- The rod carries a small air piston's force to a cross pin that swings two gripper jaws.
- Datum: the housing's stop face, which the part meets at the end of its upward stroke. It moves 2.9 mm down from there.
- Above: a reamed 3.5 mm guide and an O-ring 3.2 × 1.2. The piston seats 9.8 mm up, in a reamed 3.5 mm socket 1.7 mm deep with a blind M2.5 thread, 5.8 mm deep, beyond it.
- Below: a guide bore of 8.975 mm, interrupted by a slot for the jaws.
- Cross pin: hardened dowel 2.5 m6 × 8, centred on the axis 5.05 mm below the datum. Two jaw ends share it, together 4.2 mm thick and 6.2 mm high, swinging 10 degrees either way.
- Force: 47 N up, 28 N down; some side load when one jaw grips alone.
- Greased, in dry filtered air. 1,500 a year.

Rod and head are one piece, turned from 303 stainless bar, so the running diameter and the stop shoulder stay square and no joint is needed between them. The rod is ground to 3.45 mm for its guide and seal, with a 3.2 mm relief at the shoulder where the wheel runs out. A 15 degree taper brings its tip to 3.13 mm, less than the ring's 3.2 mm, so it enters the seal without cutting it.

An M2.5 stud takes the piston. Its 1.8 mm neck sees 47 / 2.54 = 19 MPa from the working load, before tightening.

The head is 8.86 mm across, free in its guide. A window of 4.5 by 6.75 mm lets the jaw ends swing. The pin crosses it and reaches 1.75 mm into each wall. It is shorter than the head is wide, so I spot-face one side 4 mm from the axis: pressed in flush there, the pin cannot touch the guide bore.

The part in OpenSCAD (millimetres):

```openscad
// Piston rod. Origin: the shoulder between rod and drive head.

$fn = 96;
eps = 0.01;

BREAK = 0.2;
ENTRY = 0.3;
M2_5 = 2.5;
BORE_AT = 24;
GUIDE_D = 9;  // guides the drive head in both cheeks
GUIDE_AT = 27;  // its floor is the closed stop
PIVOT_X = 8.2;
PIVOT_AT = 33.5;
PRESS = 0.01;
CLOSED = 5;  // degrees each way from parallel
OPEN = 15;
LEVER = PIVOT_X;
TONGUE_T = 4.2;
DRIVE_PIN_D = 2.5;
DRIVE_PIN_L = 8;
STROKE = 2 * LEVER * tan((OPEN + CLOSED) / 2);
DRIVE_PIN_AT = PIVOT_AT - STROKE / 2;
PISTON_AT = 7.4;
SOCKET_DEEP = 1.7;  // centres the piston on the rod
ROD_BORE = 3.5;  // reamed in washer and piston
WASHER_T = 0.7;
COLLAR_H = 1.5;
SPRING_AT = BORE_AT - WASHER_T;
PISTON_L = SPRING_AT - COLLAR_H - STROKE - PISTON_AT;
ROD_D = ROD_BORE - 0.05;
HEAD_D = GUIDE_D - 0.14;
HEAD_L = 9.4;
ROD_L = GUIDE_AT - (PISTON_AT + PISTON_L - SOCKET_DEEP);
ROD_LEAD = 0.6;  // eases the rod through its seal
ROD_LEAD_ANGLE = 15;
ROD_TIP_D = ROD_D - 2 * ROD_LEAD * tan(ROD_LEAD_ANGLE);
RELIEF_D = 3.2;  // run-out for the grinding wheel
RELIEF_W = 0.8;
STUD_L = 4.6;  // M2.5 with its relief to DIN 76-B
STUD_NECK_D = 1.8;
STUD_NECK_W = 1.1;
WINDOW_W = TONGUE_T + 0.3;  // takes the jaws' tongues
WINDOW_FROM = 1.7;
WINDOW_TO = 8.45;
WINDOW_R = 0.3;
SPOT_FACE_D = 3.5;  // the drive pin is pressed in flush with it

rod = ROD_D / 2;
head = HEAD_D / 2;
stud = M2_5 / 2;
neck = STUD_NECK_D / 2;
end = ROD_L + STUD_L;

module turned_body() {
    rotate_extrude()
        polygon([
            [0, -HEAD_L], [head - ENTRY, -HEAD_L], [head, ENTRY - HEAD_L],
            [head, -ENTRY], [head - ENTRY, 0],
            [RELIEF_D / 2, 0], [RELIEF_D / 2, RELIEF_W],
            [rod, RELIEF_W], [rod, ROD_L - ROD_LEAD], [ROD_TIP_D / 2, ROD_L],
            [neck, ROD_L], [neck, ROD_L + STUD_NECK_W],
            [stud, ROD_L + STUD_NECK_W], [stud, end - ENTRY],
            [stud - ENTRY, end], [0, end]
        ]);
}

// Window for the jaws' tongues
module window() {
    translate([0, 0, -(WINDOW_FROM + WINDOW_TO) / 2])
        rotate([90, 0, 90])
            linear_extrude(height = 2 * HEAD_D, center = true)
                offset(r = WINDOW_R)
                    square([WINDOW_W - 2 * WINDOW_R,
                            WINDOW_TO - WINDOW_FROM - 2 * WINDOW_R], center = true);
}

// Spot face and hole of the drive pin
module drive_pin_hole() {
    sink = DRIVE_PIN_D / 2 + BREAK;
    translate([0, -DRIVE_PIN_L / 2, GUIDE_AT - DRIVE_PIN_AT])
        rotate([90, 0, 0]) {
            cylinder(h = head, d = SPOT_FACE_D);
            translate([0, 0, -HEAD_D])
                cylinder(h = HEAD_D + eps, d = DRIVE_PIN_D - PRESS);
            translate([0, 0, -sink])
                cylinder(h = sink + eps, r1 = 0, r2 = sink + eps);
        }
}

difference() {
    turned_body();
    window();
    drive_pin_hole();
}
```
